We need the sheet for a small stator core; about 138,000 a year, for 3,000 motors. The stacked core is 16.1 mm long and sits inside a ring of fourteen magnets whose inner faces are on a 29.6 mm circle. Leave 0.8 mm between iron and magnets.

In the middle is a fixed tube, 11.9 mm in diameter, with a flat 5.45 mm from its axis. It must stop the core turning under 0.56 N m.

Twelve coils, one per tooth, are wound in place with 18 turns of 0.53 mm wire, after the slots get 0.15 mm of insulation on every wall. Each tooth passes about 55 µWb, alternating at 430 Hz at full speed. The finished core is sealed in resin, with water outside.

At 138,000 a year a progressive die pays, and stamping suits 0.35 mm M270-35A, a thin low-loss steel for 430 Hz. Forty-six sheets make the 16.1 mm.

The magnets and the gap fix the outside at 28 mm. Each of the twelve teeth is 2 mm wide: 55 µWb over 2 x 16.1 mm is 1.7 T, near the steel's useful limit, so a thinner tooth would cost torque. The ring behind the teeth is 1.6 mm deep and carries half the flux, at about 1.1 T. The rest is left to copper.

The teeth spread into shoes at the rim, which hold the wire in. The slot mouths are 1.6 mm, or 1.3 mm once insulated, so the 0.53 mm wire passes. Slot corners are rounded by 0.2 mm. The 12 mm bore has a flat that matches the tube's and takes the torque.

The part in build123d (millimetres):

```python
"""Lamination."""

import functools
from build123d import *

STATOR_D = 28
STATOR_BORE = 12
STATOR_FLAT = 0.5
TEETH = 12
TOOTH_W = 2
YOKE_R = 7.6
TOOTH_R, SHOE_R = 12.6, 13.2  # where the shoe starts, and its underside at the slot's mouth
SLOT_MOUTH = 1.6
SLOT_CORNER = 0.2
SHEET_T = 0.35


def slot_outline():
    """One winding slot about +x, open past the stator's rim."""
    side = [Vector(r, -TOOTH_W / 2).rotate(Axis.Z, 180 / TEETH) for r in (YOKE_R, TOOTH_R)]
    half = [(p.X, p.Y) for p in side] + [(SHOE_R, SLOT_MOUTH / 2), (STATOR_D / 2 + SLOT_MOUTH / 2, SLOT_MOUTH / 2)]
    return [(x, -y) for x, y in half] + half[::-1]


@functools.cache
def stator_face():
    with BuildSketch() as slot:
        Polygon(*slot_outline(), align=None)
        fillet(slot.vertices(), SLOT_CORNER)
    with BuildSketch() as face:
        Circle(STATOR_D / 2)
        with PolarLocations(0, TEETH, 180 / TEETH):
            add(slot.sketch, mode=Mode.SUBTRACT)
        Circle(STATOR_BORE / 2, mode=Mode.SUBTRACT)
        with Locations((STATOR_BORE / 2 - STATOR_FLAT, 0)):
            Rectangle(2 * STATOR_FLAT, STATOR_BORE / 2, align=(Align.MIN, Align.CENTER))
    return face.sketch


@functools.cache
def make_lamination():
    """Twelve teeth, and a flat in the bore that takes the motor's torque."""
    with BuildPart() as sheet:
        extrude(stator_face(), amount=SHEET_T)
    return sheet.part


result = make_lamination()
```
